Design the plate that carries shutter and lens at the front of a folding camera. Datum: the lens axis and the plate's front face.

- Shutter: its 30 mm threaded tube passes through and is clamped from behind. A stud with a 1.2 mm tail, 23 mm to the right, keeps it from turning.
- Two uprights, inner faces 31.2 mm either side of the axis. The plate pivots on them 1.5 mm above the axis and 3.5 mm behind the face, on rivets with 1.4 mm tails.
- Two stays, 29 to 29.8 mm from the axis, each with a 2 mm pin 8 mm below it and 7 mm behind the face. The pin passes outwards through your part into a seat in the upright. Each stay pulls down with 6 N and swings as the camera folds.
- A finder on an M2 screw, 20.4 mm right and 28.8 mm up. Its peg, 70 degrees of arc at radii of 2.05 to 3.65 mm, stands from 70 to 140 degrees anticlockwise from the right, seen from the front, and must turn through 90 degrees clockwise.

60,000 a year.

A flat face and two side pivots behind it suggest one stamping with ears folded back. I use 1 mm DC01, lacquered matt black against reflections.

The ears stand 30 to 31 mm from the axis, between stays and uprights, with 0.2 mm to the uprights. The stays set the rest of the outline. The plate is a 60 mm disc cut off at 28.5 mm each side, 0.5 mm inside them. The ears join it only from 4.5 to 12 mm above the axis, so that the stays can swing past underneath.

Each ear has a 1.5 mm hole for the pivot rivet's tail and a 2.1 mm hole for the stay's pin.

The shutter's hole is 30.1 mm, and the stud's is 1.3 mm. The finder's screw lies 35 mm from the axis, outside the disc, so an arm 7.6 mm wide reaches out to it. Beside the screw a notch of 160 degrees takes the 70 degree peg; its ends stop the finder after 90 degrees.

CAD program (FreeCAD, mm):

```python
"""Lens board."""

from math import atan2, cos, degrees, radians, sin
import FreeCAD as App
import Part
from FreeCAD import Vector


def polar(r, angle, at=(0, 0)):
    return (at[0] + r * cos(radians(angle)), at[1] + r * sin(radians(angle)))


SIDE = 40.5  # half the camera's width; the ears' outline and holes are extruded this far each way
T = 1
BOARD = (89.5, 1.5)
STAY_TOP = (86, -8)
CHEEK_Y = 30
BOARD_X, BOARD_R, MOUNT_D = 93, 30, 30
LOCATOR = (23, 0)
FINDER = (20.4, 28.8)
FINDER_TURN, FINDER_PEG = 90, (70, 140)  # it swivels for use with the camera on its side


def sector(r0, r1, a0, a1, at=(0, 0)):
    """The outline of a piece of a ring."""
    middle = (a0 + a1) / 2
    p0, p1, p2 = [Vector(*polar(r0, a, at)) for a in (a0, middle, a1)]
    q0, q1, q2 = [Vector(*polar(r1, a, at)) for a in (a0, middle, a1)]
    return Part.Wire([
        Part.LineSegment(p0, q0).toShape(),
        Part.Arc(q0, q1, q2).toShape(),
        Part.LineSegment(q2, p2).toShape(),
        Part.Arc(p2, p1, p0).toShape(),
    ])


def bar(a, b, width):
    """The outline of a round-ended bar from a to b."""
    turn = degrees(atan2(b[1] - a[1], b[0] - a[0]))
    a0, a1, a2 = [Vector(*polar(width / 2, turn + t, a)) for t in (90, 180, 270)]
    b0, b1, b2 = [Vector(*polar(width / 2, turn + t, b)) for t in (-90, 0, 90)]
    return Part.Wire([
        Part.Arc(a0, a1, a2).toShape(),
        Part.LineSegment(a2, b0).toShape(),
        Part.Arc(b0, b1, b2).toShape(),
        Part.LineSegment(b2, a0).toShape(),
    ])


def in_board(pivot):
    return (pivot[1], pivot[0] - BOARD_X)


def rounded_block(half, depth, top, radius):
    """A block from z = -10 up to top, with its two long top edges rounded."""
    block = Part.makeBox(2 * half, depth, 10 + top, Vector(-half, -depth / 2, -10))
    edges = [
        e for e in block.Edges
        if abs(e.CenterOfMass.z - top) < 1e-6 and abs(abs(e.CenterOfMass.x) - half) < 1e-6
    ]
    return block.makeFillet(radius, edges)


r, low, high = 0.5, 4.5, 12  # the stays swing past under the roots of the ears

# bent sheet
inside = rounded_block(CHEEK_Y, 2 * high, -T, r)
body = rounded_block(CHEEK_Y + T, 2 * high, 0, r + T).cut(inside)

# ears
outline = [
    (high - 3.5, -6.4),
    (-2, -6.4),
    (-5.5, -9.1),
    (-10.5, -9.1),
    (-10.5, -4),
    (-3, -T - r),
    (low, -T - r),
    (low, 1),
    (high, 1),
    (high, -2.9),
]
points = [Vector(-SIDE, y, z) for y, z in outline]
corner = Part.Arc(points[-1], Vector(-SIDE, *polar(3.5, -45, (high - 3.5, -2.9))), points[0])
ear = Part.Face(Part.Wire(Part.makePolygon(points).Edges + [corner.toShape()]))
body = body.common(ear.extrude(Vector(2 * SIDE, 0, 0)))

# board, with an arm for the finder
board = Part.makeCylinder(BOARD_R, T, Vector(0, 0, -T))
board = board.common(Part.makeBox(2 * 28.5, 2 * 40, T, Vector(-28.5, -40, -T)))
board = board.fuse(Part.makeBox(2 * 28.5, high, T, Vector(-28.5, 0, -T)))
board = board.fuse(Part.Face(bar(FINDER, (15, 20), 7.6)).extrude(Vector(0, 0, -T)))
body = body.fuse(board).removeSplitter()

for at, d in (((0, 0), MOUNT_D + 0.1), (FINDER, 2.1), (LOCATOR, 1.3)):
    body = body.cut(Part.makeCylinder(d / 2, T, Vector(at[0], at[1], -T)))
swivel = sector(2, 5, FINDER_PEG[0] - FINDER_TURN, FINDER_PEG[1], FINDER)
body = body.cut(Part.Face(swivel).extrude(Vector(0, 0, -T)))

# pivots
for pivot, d in ((BOARD, 1.5), (STAY_TOP, 2.1)):
    y, z = in_board(pivot)
    body = body.cut(Part.makeCylinder(d / 2, 2 * SIDE, Vector(-SIDE, y, z), Vector(1, 0, 0)))

result = body.removeSplitter()
Part.show(result)
```
